The microphone of a desk voice companion is a capsule 4 mm in diameter and 1.5 mm thick, with its sound hole in the middle of the front and two wires at the back. It must be held in a round socket of the plastic cover, 5.7 mm in bore and 2.8 mm deep, whose floor has a central slot of 3 x 1 mm to the outside. Sound may reach the capsule only through that slot, because a loudspeaker plays inside the same case. Nothing else holds the capsule in. The yearly number is 45,000, for indoor use.

Silicone can seal, grip and damp in one piece, so the boot is compression moulded with every fit tight. Outside it is 6 mm, squeezed 0.15 mm all round by the socket. Its pocket is 3.7 mm and stretches 8 % over the capsule.

The floor is 0.8 mm thick with a 2 mm hole for sound. It covers the ends of the slot and seals on the flat round it. The pocket is only 1.35 mm high for a 1.5 mm capsule, so in the free boot the lip above presses the capsule onto the floor. The lip's opening is 3.2 mm: it stretches to let the capsule in and leaves room for the wires. At 2.8 mm high, the free boot is as long as the socket is deep, but once fitted it doesn't end level. Round the capsule its 1.15 mm wall has only 0.85 mm of room, and rubber keeps its volume: 56 mm³ of boot and 19 mm³ of capsule go into a socket of 71 mm³. With the sound hole and the lip's opening still free, the boot swells roughly 0.4 mm out of the socket's open end if the lip stays on the capsule. It may not: the wall's section shrinks from 17.5 to 13.0 mm², so its 1.35 mm of height can grow to 1.8 mm and lift the lip 0.3 mm off. The boot then stands out 0.6 mm, and that room must be left. So the seal can't count on the lip's press: the wall, squeezed by a quarter between capsule and socket, seals and grips, and the lip keeps the capsule from backing out.

The part in FreeCAD (millimetres):

```python
"""Microphone boot. Stretched 8 % round the capsule; its wall, squeezed in the socket, seals it to the inlet in the cover, and its lip keeps it in"""

import FreeCAD as App
import Part
from FreeCAD import Vector

LEAD_IN = 0.3
MIC_D = 4
MIC_T = 1.5
BOOT_D, BOOT_H, BOOT_FLOOR, BOOT_GRIP, BOOT_HOLE_D, BOOT_LIP = 6, 2.8, 0.8, 0.15, 2, 0.4

boot = Part.makeCylinder(BOOT_D / 2, BOOT_H)
boot = boot.makeChamfer(LEAD_IN, [e for e in boot.Edges if e.BoundBox.ZMax < 0.01])

capsule = Part.makeCylinder(MIC_D / 2 - BOOT_GRIP, MIC_T - BOOT_GRIP, Vector(0, 0, BOOT_FLOOR))
boot = boot.cut(capsule)

lip_r = MIC_D / 2 - BOOT_LIP
sink_r = MIC_D / 2 - BOOT_GRIP
sink_h = sink_r - lip_r  # 90 degree countersink
boot = boot.cut(Part.makeCylinder(lip_r, BOOT_H - BOOT_FLOOR, Vector(0, 0, BOOT_FLOOR)))
boot = boot.cut(Part.makeCone(lip_r, sink_r, sink_h, Vector(0, 0, BOOT_H - sink_h)))
boot = boot.cut(Part.makeCylinder(BOOT_HOLE_D / 2, BOOT_H))

result = boot.removeSplitter()
Part.show(result)
```
